A motor's circuit board must pass a few watts of heat into an aluminium rim below it while staying insulated from it at 48 V. The rim runs from 46 to 53.5 mm radius and is interrupted on the +x side, where wires pass: everywhere beyond x = 41 mm, and for 25 mm either side of the x axis. The board above it is 53.5 mm in radius and also cut off at x = 41 mm. The gap between board and rim is 0.4 mm, set by four round bosses of 6.4 mm diameter, 50 mm from the centre at 45°, 135°, 225° and 315°. A fitter lays the part in by hand before the board; 12,000 are needed a year, for air at up to 50 °C.

Soft silicone sheet insulates and fills the uneven underside of the board, and a flat shape like this is simply die cut. I choose 0.5 mm sheet for the 0.4 mm gap: the bosses stop the board, and the pad is squeezed by a fifth.

The pad follows the rim's outside at 53.5 mm and reaches 1.5 mm past its inner edge, so a slightly misplaced pad still insulates the whole width. It ends in a straight cut at x = 41 mm, as rim and board do: a cut at x = 37.7 mm would leave 3.3 mm at each end of the rim bare, with 0.4 mm of air that a solder joint under the board can bridge. The pad's two tips are trimmed square 23.5 mm from the x axis, 1.5 mm past the rim's ends, to keep them out of the wires' way.

Slots 6.7 mm wide fit round the bosses and locate the pad. They open outward, leaving a 2.15 mm strip inside each boss that keeps the pad in one piece. About 1,720 mm² of contact remains; even at 1 W/m K each watt costs only 0.23 K.

CAD program (CadQuery, mm):

```python
"""Large thermal pad. Insulates the board from the cooling plate's rim, and leads the bridge's heat into it"""

import cadquery as cq

# cooling plate
plate_r = 53.5
plate_rim_r = 46
flat_x = 41
rim_gap = 50
post_r = 50
PAD_T = 0.5
POST_BOSS_R = 3.2

pad = cq.Workplane("XY").circle(plate_r).circle(plate_rim_r - 1.5).extrude(PAD_T)

# cut off where rim and board end
pad = pad.cut(cq.Workplane("XY").center(flat_x + 15, 0).rect(30, 120).extrude(PAD_T))

# the wires' way: the tips end square, 1.5 past the rim's ends
pad = pad.cut(cq.Workplane("XY").center(flat_x, 0).rect(flat_x, rim_gap - 3).extrude(PAD_T))

slot_w = 2 * POST_BOSS_R + 0.3
pad = pad.cut(
    cq.Workplane("XY")
    .polarArray(post_r + 5, 45, 360, 4)
    .slot2D(10 + slot_w, slot_w)
    .extrude(PAD_T)
)

result = pad
```
